A waiter robot holds its tray on two arms, and this part joins them under the tray. Distances run forward from the robot's axis, heights from the tops of the arm posts.
- Posts: four, 10 mm across, for M5 screws, at 164 and 303 mm forward, 193 mm to each side. The tray lies on this part, and the same screws hold both.
- Forearms: up to 64 mm wide, but no more than 55 mm at 140 and 350 mm forward; directly under the posts and almost as high.
- Touch panels: one at each side, 92 mm wide and 86 mm high, facing outward, mounting face 253 mm from the centre line, middle 204 mm forward and 27 mm down. Two M4 screws 60 mm apart, level; back box 44 x 30 x 20 mm.
- Distance sensor: on the centre line, facing forward, mounting face 351.5 mm forward, middle 12 mm down; two M3 screws 37 mm apart, level. Its 2.5 mm lead leaves from the middle of its back.
- Load: 12 kg on the tray; guests push the panels with 50 N.
- 300 a year, seen by guests.

One sheet can be the bridge, the panel brackets and the sensor's mount, so I cut and bend it from 3 mm 5052-H32 and powder coat it white.

Between the arms it spans 386 mm. Two large windows save weight and leave a strip about 36 mm wide in front and behind. Flat, those strips would sag some 8 mm under 118 N spread along them. With a lip turned down to 22 mm along each, the sag is about 0.1 mm. The lips stop 163 mm from the centre line, short of the forearms, and the front one also carries the sensor.

A wing 86 mm wide turns down outside each forearm for its touch panel, with a 46 x 32 mm opening for the back box. A 50 N push, 27 mm down, gives 1,350 N mm and about 10 MPa at the bend, and 13 MPa at the opening's top edge, where only 40 mm of width is left. The panel and sensor holes are sized for clinch nuts, because a loose nut would be hard to hold there. Four 5.5 mm holes take the tray's screws.

The model, in build123d:

```python
"""Tray carrier. Ties the forearms together under the tray: a lip in front and behind, and a wing for each touch panel.

Forward is -x from the robot's axis. Heights count from the floor: the tops of the arm posts lie at z = 904."""

import math
from build123d import *

SIDES = (-1, 1)  # left, right
CLEAR = {3: 3.4, 4: 4.5, 5: 5.5, 6: 6.6, 8: 9}  # clearance holes, ISO 273
CLINCH = {3: (4.2, 6.3, 1.5), 4: (5.4, 7.9, 2), 5: (6.4, 8.7, 2), 6: (8.7, 11, 4)}  # clinch nuts: hole, body, height
ARM_Y = 193
TRAY_Z = 907
TRAY_SCREW_X = (-303, -164)
PANEL_X = -204
PANEL_Y = 253
PANEL_Z = 877
PANEL = 86
PANEL_SCREWS = 60
TRAY_SCREWS = [(x, s * ARM_Y) for s in SIDES for x in TRAY_SCREW_X]
CARRIER_X, CARRIER_LIP, CARRIER_T = (-350, -140), 22, 3
CARRIER_Z = TRAY_Z - CARRIER_T
PANEL_BODY = (44, 30, 20)
RANGER_Z = 892
RANGER_SCREWS = 37
CUT = Mode.SUBTRACT


def facing(at, way):
    """A place whose z points that way, with its x level."""
    level = Vector(0, 0, 1).cross(Vector(way))
    return Plane(at, x_dir=level if level.length > 1e-6 else (1, 0, 0), z_dir=way).location


def bent(t, *points):
    """The section of a sheet t thick, bent along this middle line with an inside radius of t."""
    line = [Vector(p) for p in points]
    lefts = [(b - a).normalized().rotate(Axis.Z, 90) for a, b in zip(line, line[1:])]
    mitres = [(a + b) / (1 + a.dot(b)) * t / 2 for a, b in zip(lefts[:1] + lefts, lefts + lefts[-1:])]
    with BuildSketch() as section:
        Polygon(*[p - m for p, m in zip(line, mitres)], *[p + m for p, m in zip(line, mitres)][::-1], align=None)
        for p, m, a, b in zip(line[1:], mitres[1:], lefts, lefts[1:]):
            inward = m * math.copysign(1, a.cross(b).Z)
            fillet(section.vertices().sort_by_distance(p + inward)[0], t)
            fillet(section.vertices().sort_by_distance(p - inward)[0], 2 * t)
    return section.sketch


RANGER_HOLES, PANEL_HOLES = ([(s * apart / 2, 0) for s in SIDES] for apart in (RANGER_SCREWS, PANEL_SCREWS))

(front, back), top = CARRIER_X, CARRIER_Z + CARRIER_T / 2
wing, tip, lip = PANEL_Y - CARRIER_T / 2, PANEL_Z - PANEL / 2 + 15, TRAY_Z - CARRIER_LIP
lips = bent(CARRIER_T, (front, lip), (front, top), (back, top), (back, lip))
wings = bent(CARRIER_T, (-wing, tip), (-wing, top), (wing, top), (wing, tip))
with BuildPart() as carrier:
    extrude(Plane.XZ * lips, ARM_Y - 30, both=True)
    fillet(carrier.edges().filter_by(Axis.X).group_by(Axis.Z)[0], 8)
    extrude(Plane.YZ.offset(PANEL_X) * wings, PANEL / 2, both=True)
    fillet(carrier.edges().filter_by(Axis.Y).group_by(Axis.Z)[0], 8)
    with BuildSketch(Plane.XY.offset(CARRIER_Z)):
        with Locations(((front + back) / 2, 0)):
            RectangleRounded(back - front - 16, 2 * ARM_Y + 56, 12)
    extrude(amount=CARRIER_T)
    with BuildSketch(Plane.XY.offset(CARRIER_Z)):
        with Locations(*[((front + back) / 2, s * 78) for s in SIDES]):
            RectangleRounded(140, 126, 20)
        with Locations(*TRAY_SCREWS):
            Circle(CLEAR[5] / 2)
    extrude(amount=CARRIER_T, mode=CUT)
    with BuildSketch(Plane.XZ):
        with Locations((PANEL_X, PANEL_Z)):
            RectangleRounded(PANEL_BODY[0] + 2, PANEL_BODY[1] + 2, 2)
            with Locations(*PANEL_HOLES):
                Circle(CLINCH[4][0] / 2)
    extrude(amount=PANEL_Y, both=True, mode=CUT)
    with Locations(facing((front, 0, RANGER_Z), (-1, 0, 0))):
        Hole(3.5, CARRIER_T)
        with Locations(*RANGER_HOLES):
            Hole(CLINCH[3][0] / 2, CARRIER_T)

result = carrier.part
```
